On the base plate of a robot, a support holds a 112 × 50 mm circuit board upright, a cable bundle 20 mm thick beside the joint's axis at height 100, and, whenever the outer cover is off, a connector plate of about 1 kg with its leads. From the axis on the plate's top, with x forward, there are M4 threads at x 32, y ±56; the connector plate lies at height 156 with M3 clearance holes at x −4 and −30, y ±56.5; the board's back is at x 22, its M3 holes at y ±51, heights 53 and 93. Round the axis turn a wheel 73 mm across and 26 high and a 33 mm tube that ends at height 30, leads drop from the connector plate between y −50 and 42, and we build 150 robots a year.

One strip can do all three jobs if it stands just ahead of the axis: foot forward to the M4 threads, shelf backward under the connector plate. I laser cut it from 3 mm DC01, 122 mm wide, bend it twice at 3 mm inside radius and zinc plate it.

An opening 88 wide and 32 high at the foot leaves two legs. It clears the wheel by 7.5 mm each side and the tube's end by 2 mm. A window from y −52 to 44 lets the leads down and splits the shelf into two arms, 9 and 17 mm wide, tapped M3.

If the narrow arm takes half of the 10 N, it sees 5 × 31 / 13.5 = 11 MPa at the bend, so 3 mm is ample and gives six turns of M3 thread. Four 4.2 mm holes take pressed standoffs for the board. Two 5.5 mm holes at height 100, 21.6 apart, pass a cable tie round the bundle.

The model, in build123d:

```python
"""Board bracket."""

import math
from collections import namedtuple
from types import SimpleNamespace as Sizes
from build123d import *

PITCH = {3: 0.5, 4: 0.7, 5: 0.8}  # screws go in with medium threadlocker
CLEARANCE = {3: 3.4, 4: 4.5, 5: 5.5, 12: 13.5}
COUNTERBORE = {3: 6, 4: 8, 5: 9.5, 12: 20}
COUNTERSINK = 2.24  # times the thread, ISO 10642
DRILL_POINT = 140
Holes = namedtuple("Holes", "kind size at depth blind sink", defaults=(False, 0))


def both(*points):
    """Each point and its mirror image across the plane y = 0."""
    return [(x, side * y) for x, y in points for side in (1, -1)]


def above(points, z):
    return [Pos(x, y, z) for x, y in points]


def facing(way, *points):
    return [Location(Plane(p, z_dir=way)) for p in points]


def pilot_depth(holes):
    """How deep the drill's full diameter goes in a blind hole."""
    return holes.depth + (3 * PITCH[holes.size] if holes.kind == "tap" else 1.5 if holes.kind == "ream" else 0)


def pilot_size(holes):
    return {"tap": holes.size - PITCH.get(holes.size, 0), "ream": round(holes.size - 0.2, 1), "drill": holes.size}.get(holes.kind) or CLEARANCE[holes.size]


def half_section(corners):
    """Half of a turned section from (diameter, z) corners; a third value chamfers the corner, or rounds it if negative."""
    with BuildSketch() as section:
        Polygon(*[(c[0] / 2, c[1]) for c in corners], align=None)
        for d, z, size in (c for c in corners if len(c) > 2):
            corner = section.vertices().sort_by_distance((d / 2, z))[0]
            chamfer(corner, size) if size > 0 else fillet(corner, -size)
    return Plane.XZ * section.sketch


def hole_shapes(holes):
    d = holes.size if holes.kind in ("tap", "ream") else pilot_size(holes)
    mouth = [(d, 0)]
    if holes.kind == "sunk":
        mouth = [(COUNTERBORE[holes.size], 0), (COUNTERBORE[holes.size], -holes.sink), (d, -holes.sink)]
    if holes.kind == "cone":
        mouth = [(COUNTERSINK * holes.size, 0), (d, (d - COUNTERSINK * holes.size) / 2)]
    floor = [(d, -holes.depth), (0, -holes.depth)]
    if holes.blind:
        core, deep = pilot_size(holes), pilot_depth(holes)
        floor = [(d, -holes.depth), *[(core, -holes.depth), (core, -deep)] * (core < d), (0, -deep - core / 2 / math.tan(math.radians(DRILL_POINT / 2)))]
    shape = Solid.revolve(half_section([(0, 0), *mouth, *floor]).face(), 360, Axis.Z)
    return [at * shape for at in holes.at]


def drill(*groups):
    """Cuts groups of holes into the piece being built."""
    for holes in groups:
        add(hole_shapes(holes), mode=Mode.SUBTRACT)


def block(x0, x1, y0, y1, z0, z1, mode=Mode.ADD):
    with Locations((x0, y0, z0)):
        Box(x1 - x0, y1 - y0, z1 - z0, align=Align.MIN, mode=mode)


BOX = Sizes(back=-157, front=69, width=158, height=168, lean=9, corner=7, edge=3, wall=5, tab=11, tab_t=5)
ROOF_PLATE = Sizes(back=-55, front=47, width=122, corner=6, notch=(33, -5), lap=14, flange=6, t=12, play=0.3, lead=1.5, pad=14, screws=[(-62, 42), (-62, -42), (40, 42), (40, 3)])
SHOULDER_BUNDLE = 20.4  # the shoulder's eleven leads where they are tied
PORTAL = Sizes(x=14, t=3, radius=3, width=ROOF_PLATE.width, height=BOX.height - ROOF_PLATE.t, gap=88, gap_h=32, foot=42, tie_z=100, tie_y=SHOULDER_BUNDLE / 2 + 0.6,
               window=(-52, 44), sill=112, shelf=-38)
SHELF_SCREWS = both((-4, 56.5), (-30, 56.5))
PORTAL_SCREWS = both((32, 56))
BOARD = Sizes(length=112, width=50, t=1.6, corner=2, pins=18.5, z=73, stand=8, holes=both((-51, 20), (51, 20)), trunk=-34, encoders=(-12, 5, 22, 39))
PORTAL_HOLES = Sizes(
    feet=Holes("clear", 4, above(PORTAL_SCREWS, PORTAL.t), PORTAL.t),
    tie=Holes("drill", 5.5, facing((-1, 0, 0), *[(PORTAL.x, side * PORTAL.tie_y, PORTAL.tie_z) for side in (1, -1)]), PORTAL.t),
    shelf=Holes("tap", 3, above(SHELF_SCREWS, PORTAL.height), PORTAL.t),
    stands=Holes("drill", 4.2, facing((-1, 0, 0), *[(PORTAL.x, u, BOARD.z + v) for u, v in BOARD.holes]), PORTAL.t))


def bent_strip(corners, t, radius, width):
    """Sheet along a line of (x, z) corners on its middle, bent at each; centred on y."""
    with BuildPart() as strip:
        with BuildSketch(Plane.XZ):
            with BuildLine():
                FilletPolyline(*corners, radius=radius + t / 2)
            trace(line_width=t)
        extrude(amount=width / 2, both=True)
    return strip.part


x, z, top = PORTAL.x + PORTAL.t / 2, PORTAL.t / 2, PORTAL.height - PORTAL.t / 2
with BuildPart() as bracket:
    add(bent_strip([(PORTAL.shelf, top), (x, top), (x, z), (PORTAL.foot, z)], PORTAL.t, PORTAL.radius, PORTAL.width))
    block(0, PORTAL.foot, -PORTAL.gap / 2, PORTAL.gap / 2, 0, PORTAL.gap_h, Mode.SUBTRACT)
    block(PORTAL.shelf, PORTAL.foot, *PORTAL.window, PORTAL.sill, PORTAL.height, Mode.SUBTRACT)
    drill(*vars(PORTAL_HOLES).values())

result = bracket.part
```
